Two backup cells sit on the rear wall of a robot's base, above a ledge. They need a cover that a college technician can take off with one key. Distances run back from the wall and up from the ledge.

- Wall: flat to about 51 mm up, then leaning forward. Two M3 threads, 6 deep, 42 up and 24 either side of the middle.
- Ledge: 82 wide, 39 deep, falling 1.5° to the rear.
- Cell holder: 56 wide, 11.6 deep, from 0.7 to 32.3 up.
- Cells: 14.3 mm diameter, lying across, axes 9.15 back, at 9.1 and 23.9 up. Keep at least 1.5 mm clear.
- No opening may pass a 2.5 mm probe, and nothing dropped from above may fall in.
- Classroom use, visible from behind. 1,500 a year.

At 1,500 a year a moulded ABS shell pays for its tool, and it insulates the cells. The cover is one sloping face with two triangular cheeks; wall and ledge close the rest. The slope follows the holder's corner and the upper cell, and passes both at 2 mm.

The face is 2.5 mm thick. Its upper rim starts 50 mm up, on the flat of the wall, so there is no slot above the cells. The lower edge stays 0.3 mm off the ledge at the wall and about 2.1 mm at the ledge's rear end, still under the 2.5 mm probe.

Both screws go straight into the wall through sunk wells, with 2.5 mm of plastic under each head. The cheeks lean 1.5° outside for release. Inside they lean 3°, because the mould's halves close on each other there to form the open underside. The long edges of the slope are rounded by 6 mm.

CAD program (build123d, mm):

```python
"""Battery cover, in its place on the base: the wall is at x = -147, the ledge meets it at z = 58, and back is -x."""

from math import radians, tan
from build123d import *

DRAFT = tan(radians(1.5))
SHUT_OFF = 3  # degrees, where the halves of a mould close on each other
UP = (0, 0, 1)
FRONT = (1, 0, 0)
BACK = (-1, 0, 0)
LEFT = (0, 1, 0)
RIGHT = (0, -1, 0)


def seat(x, y, z, way=UP):
    """A place on a face; its z points out of the metal."""
    return Location(Plane((x, y, z), x_dir=LEFT if way[0] else FRONT, z_dir=way))


BOX_BACK = -147
TAIL_HALF = 41
TAIL_BACK = -186
TAIL_TOP = 58
HOOD_SEATS = [seat(BOX_BACK, y, 100, BACK) for y in (-24, 24)]
HOOD_FOOT = Plane((BOX_BACK, 0, TAIL_TOP + 0.3), z_dir=(0.02, 0, 1))
HOOD_PEAK, HOOD_TOE = 125, TAIL_BACK - 18  # height and x of the slope's ends as drawn, before wall and foot trim it; its upper rim seats on the flat of the wall
COVER_WALL = 2.5


def across(y):
    """The side-view plane at y: its axes are x and z."""
    return Plane.XZ.offset(-y)


def turned(*profile):
    """A profile of points (radius, z) revolved about z."""
    with BuildPart() as part:
        with BuildSketch(Plane.XZ):
            with BuildLine():
                Polyline(*profile, close=True)
            make_face()
        revolve(axis=Axis.Z)
    return part.part


def cut(*shapes):
    add(list(shapes), mode=Mode.SUBTRACT)


def hood_shape(wall):
    """The sloping battery cover over the rear of the base; inside, its cheeks lean as the mould's shut-off under them does."""
    with BuildPart() as part:
        with BuildSketch(across(50)):
            Polygon((BOX_BACK + 10, 40), (BOX_BACK + 10, HOOD_PEAK - 1.6 * wall), (HOOD_TOE + 1.3 * wall, 40), align=None)
        extrude(amount=100, dir=RIGHT)
        with BuildSketch(Plane(seat(BOX_BACK, 0, 90, BACK))):
            Rectangle(2 * (TAIL_HALF - wall), 140)
        extrude(amount=60, taper=SHUT_OFF if wall else 1.5, mode=Mode.INTERSECT)
        slope = part.faces().sort_by(Axis((0, 0, 0), (-0.83, 0, 0.56)))[-1]
        fillet([e for e in slope.edges() if abs(e.center().Y) > 20], 6 - wall)
    return part.part


def screw_wells(seats, floor, height, wall):
    """Bosses, and the wells in them, through which a cover's M3 screws reach its parting face."""
    boss = turned((0, 0), (3.3 + wall, 0), (3.3 + wall + height * DRAFT, height), (0, height))
    well = turned((0, -1), (1.7, -1), (1.7, floor), (3.3, floor), (3.3 + height * DRAFT, floor + height), (0, floor + height))
    return [s * boss for s in seats], [s * well for s in seats]


def hood_wells():
    return screw_wells(HOOD_SEATS, COVER_WALL, 24, 2)


bosses, wells = hood_wells()
with BuildPart() as part:
    add(hood_shape(0))
    cut(hood_shape(COVER_WALL).cut(*bosses), *wells)
    split(bisect_by=HOOD_FOOT)

result = part.part
```
